Needed: 60 a year of the plate that carries two soldering irons on a vertical slide.

Measured from the centre of the slide's carriage:
- The carriage face is 110 wide and 160 high. It has M5 threads 48 to each side, at 66 and 20 above and below the centre.
- The irons hang from a holder on the plate's front. The holder is 40 high, with its middle 93 below. Its four M5 screws enter the plate 17 to each side, at 80 and 106 below, and reach 7 deep.
- Irons, holder and extra tooling weigh 4.3 kg, acting 75 in front of the plate. The tips are 157 below the holder's middle and should not shift by more than 0.1 mm under this load.
- The slide lifts this part, so its mass counts.
- Warm air and flux fumes.

Stiffness below the carriage decides this part, because the holder hangs partly past the carriage's lower edge. I choose 6061 plate, 8 mm thick: it takes the full 7 mm of thread, and the part weighs about 0.6 kg.

The load gives 4.3 x 9.81 x 75 = 3,200 N mm. Over the 33 mm from the carriage's edge to the holder's foot, a plate 118 wide and 8 thick turns by 3,200 x 33 / (69,000 x 5,035) = 0.0003 rad. That moves the tips 0.05 mm, half of what is allowed.

The outline is a plain rectangle, 118 x 248 mm, with its side edges 11 mm outside the carriage screws' centres. It reaches 76 mm above the centre and 172 mm below. A laser cuts it; the eight clearance holes and four threads are drilled in a jig, and the plate is anodised.

The part in CadQuery (millimetres):

```python
"""Head plate."""

import cadquery as cq

CLEAR = {3: 3.4, 4: 4.5, 5: 5.5, 6: 6.6, 8: 9, 10: 11}  # clearance holes, ISO 273
SIDES = (-1, 1)


def grid(a, b, at=(0, 0)):
    """Four points, a and b to each side of at."""
    return [(at[0] + i * a, at[1] + j * b) for i in SIDES for j in SIDES]


CARRIAGE_ROWS = (-66, -20, 20, 66)
WING_HOLE = 48
MODULES = {"Z": dict(at=50)}
Z_Z = 1190
HEAD_T = 8
ROD_Z = 1147
BAR_HOLES = grid(17, 13, (0, ROD_Z - Z_Z - MODULES["Z"]["at"]))


def make_head_plate():
    return (
        cq.Workplane("XZ")
        .polyline([(59, -172), (59, 76), (-59, 76), (-59, -172)])
        .close()
        .extrude(HEAD_T)
        .edges("|Y")
        .fillet(2)
        .pushPoints([(s * WING_HOLE, z) for s in SIDES for z in CARRIAGE_ROWS])
        .circle(CLEAR[5] / 2)
        .cutBlind(HEAD_T)
        .pushPoints(BAR_HOLES)
        .circle(5 / 2)
        .cutBlind(HEAD_T)
    )


result = make_head_plate()
```
